Blade for a paddle rotor that pushes a small robot across a flooded field and churns the water. Six of them stand between two star-shaped side plates.

Origin: the rotor's axis, r along one arm; sizes in mm.

- The plates are 3 thick with 17 between them. Their arms end at r 64.5.
- Each arm has 2.5 mm screw holes at r 41 and 60, for 2.2 tapping screws from both sides, and 2.3 mm locating holes at r 47 and 54, which lie 0.8 off the centreline.
- The axle is 42 above the water, and the robot must float free where it is 50 deep, so nothing may reach beyond r 90.
- All blades must face the same way round the rotor.
- Loads: 0.5 N·m on one blade in a jam; 35 N sideways on the tip.
- Silt and stones. 240 a year.

At 240 a year the blade is still cheaper to print than to mould, and sintered PA12 is tough enough to hit stones.

It is 17 mm wide, to fill the space between the plates, and 4 mm thick. A jam puts about 6 N on the tip, which bends the blade with under 3 MPa; the sideways knock gives about 3 MPa, because the blade is then loaded on edge. The tip runs 20.5 mm beyond the outer screw, bent by 25 degrees, and sweeps a radius of 79 mm, which keeps 11 mm inside the limit. Its edges are rounded by 1.2 mm.

Two round bosses, 6.5 mm across, carry 1.8 mm pilots right through, so screws bite from both sides. Two 2 mm studs stick out 3 mm on each face and hold the blade in place before the screws go in. Like the plates' holes they are 0.8 mm off centre, so a blade cannot be fitted backwards.

The part in CadQuery (millimetres):

```python
"""Paddle. Its origin is the outer screw; the blade runs in along -x, and the tip bends forward."""

import math
import cadquery as cq

TAP_PILOT = 1.8
STAR_T = 3
SCREW_RADII = (10, 41, 60)
PADDLE_W, PADDLE_T, PADDLE_BOSS, PADDLE_TIP, PADDLE_BEND, PADDLE_BLEND = 17, 4, 6.5, 18.5, 25, 1.2
STUD_D, STUD_RADII, STUD_OFFSET = 2, (47, 54), 0.8  # studs locate each paddle in the stars, off centre so that it fits one way only
ROTOR_W = PADDLE_W + 2 * STAR_T

span, bend = SCREW_RADII[2] - SCREW_RADII[1], math.radians(PADDLE_BEND)
screws = [(0, 0), (-span, 0)]

tip = (
    cq.Workplane("XY")
    .pushPoints([(PADDLE_TIP / 2 * math.cos(bend), PADDLE_TIP / 2 * math.sin(bend))])
    .slot2D(PADDLE_TIP + PADDLE_T, PADDLE_T, PADDLE_BEND)
    .extrude(PADDLE_W / 2, both=True)
    .faces("|Z")
    .edges()
    .fillet(PADDLE_BLEND)
)
blade = cq.Workplane("XY").box(span, PADDLE_T, PADDLE_W).translate((-span / 2, 0, 0))
bosses = cq.Workplane("XY").pushPoints(screws).circle(PADDLE_BOSS / 2).extrude(PADDLE_W / 2, both=True)

paddle = (
    blade.union(bosses)
    .union(tip)
    .copyWorkplane(cq.Workplane("XY", origin=(0, 0, PADDLE_W / 2)))
    .pushPoints(screws)
    .hole(TAP_PILOT)
)
studs = (
    cq.Workplane("XY")
    .pushPoints([(r - SCREW_RADII[2], STUD_OFFSET) for r in STUD_RADII])
    .circle(STUD_D / 2)
    .extrude(ROTOR_W / 2, both=True)
)

result = paddle.union(studs)
```
